Two of these go into every cassette handler, so 300 a year. Each fills the space between a hinge bearing and the yoke's knuckle, and keeps the yoke at its height.

Starting from the bearing's inner face: the knuckle's flat end, aluminium and 24 in diameter, lies 11.5 away. A 7.98 pin runs through the middle. The bearing's inner ring is 8 in the bore and 12.5 outside. It turns with the yoke, while shield and outer ring stand still. For the first 5.5 at the lower bearing, and 6.5 at the upper one, the spacer turns inside the bearing's fixed housing, whose bore is 22.01. It must also be put in through that bore, from outside.

An M5 screw in the pin's end clamps inner ring, spacer and knuckle together. The yoke swings 21° and back 200,000 times.

The hinge works in vacuum at 1e-5 mbar, from 15 to 60 °C, without common grease.

The spacer has a small end for the bearing and a large one for the yoke. It is turned from 304, which stays clean in vacuum without plating.

The nose is 11 in diameter and 1 long. It presses only on the 12.5 inner ring and holds the wide body 1 away from the shield and outer ring, which do not turn.

The body is 21 in diameter. That passes the 22.01 housing with 0.5 to spare all round, both on the way in and while swinging. Its foot covers 275 mm² of the aluminium knuckle, where a plain 11 mm tube would cover at most 44. The screw's clamp is therefore spread over six times the area, and the wide foot helps to keep the yoke square.

Nose and body together are 11.5 long, the whole distance from ring to knuckle. The 8.1 bore slides freely over the pin.

The part in CadQuery (millimetres):

```python
"""Hinge spacer. Its nose, at z = 0, bears on the inner ring."""

import cadquery as cq

BEARING = {608: (8, 12.5, 22, 7), 698: (8, 11.5, 19, 6), 689: (9, 11.5, 17, 5), 63000: (10, 14.8, 26, 12)}  # bore, inner ring, outside, width
FLANGE = {608: (25, 1.5), 689: (19, 1.1)}  # F608 and F689 need no shoulder, so each pair sits in one reamed bore
MAIN_BORE, _, _, MAIN_W = BEARING[608]
MAIN_SEAT = MAIN_W - FLANGE[608][1]
RING_SHOULDER_D, RING_NOSE = 11, 1  # touches only the inner ring of a 608 or 698
LUG_SINK = 3
KNUCKLE_Z = (20, 107)
HINGE_SPACER_D = 21
LUG_SEAT = LUG_SINK + MAIN_SEAT
LEAD = 0.3  # a lead-in at both ends


spacer = (
    cq.Workplane("XY")
    .circle(RING_SHOULDER_D / 2)
    .extrude(RING_NOSE)
    .faces(">Z")
    .workplane()
    .circle(HINGE_SPACER_D / 2)
    .extrude(KNUCKLE_Z[0] - LUG_SEAT - RING_NOSE)
    .faces("<Z or >Z")
    .edges()
    .chamfer(LEAD)
    .faces(">Z")
    .workplane()
    .hole(MAIN_BORE + 0.1)
)

result = spacer
```
